The rear axle of a small passenger cart hangs on a swing arm with two pivots, and at each one an M12 bolt clamps a steel sleeve, 16 mm across and 150 long, between two lugs welded under a 40 mm wide frame tube. The pivot axis runs along the tube, 60 mm below its underside and under its middle; the arm's bush flanges, 32 mm across, rub on the lugs' inner faces, and nothing may hang more than 30 mm below the axis. In a hard bend each lug takes 1.2 kN across its face together with 2.1 kN fore and aft, both at the axis, on wet and salted roads; 240 are needed a year.

The sideways push decides this part, because it bends the plate across its thickness. I cut the lug by laser from 8 mm S355 and make it 34 mm wide, which backs the whole 32 mm flange and leaves room for a weld on the 40 mm tube.

At the weld the push gives 1.2 kN × 60 = 72 N m on 34 × 8² / 6 = 363 mm³, or 198 MPa. The fore-and-aft load adds 126 N m on 1541 mm³, or 82 MPa. The sum of 280 MPa stays below 355, but would be too much for S235. In 5 mm plate the sideways push alone would reach about 510 MPa.

The hole is 12.3 mm for the bolt. The lower end stops 18 mm below the axis with rounded corners. The lug is coated after welding.

The model, in FreeCAD:

```python
"""Pivot lug, drawn lying flat: z is the pivot axis, and x runs up to the tube's underside."""

import FreeCAD as App
import Part
from FreeCAD import Vector

LUG_REACH, PIVOT_HOLE = 60, 12.3
PIVOT_CHEEK = 8

thickness = PIVOT_CHEEK

# A laser-cut plate, rounded at the pivot end
plate = Part.makeBox(LUG_REACH + 18, 34, thickness, Vector(-18, -17, 0))
corners = [e for e in plate.Edges
           if e.CenterOfMass.x < -17.9 and abs(e.CenterOfMass.y) > 16.9]
plate = plate.makeFillet(16, corners)

result = plate.cut(Part.makeCylinder(PIVOT_HOLE / 2, thickness))
Part.show(result)
```
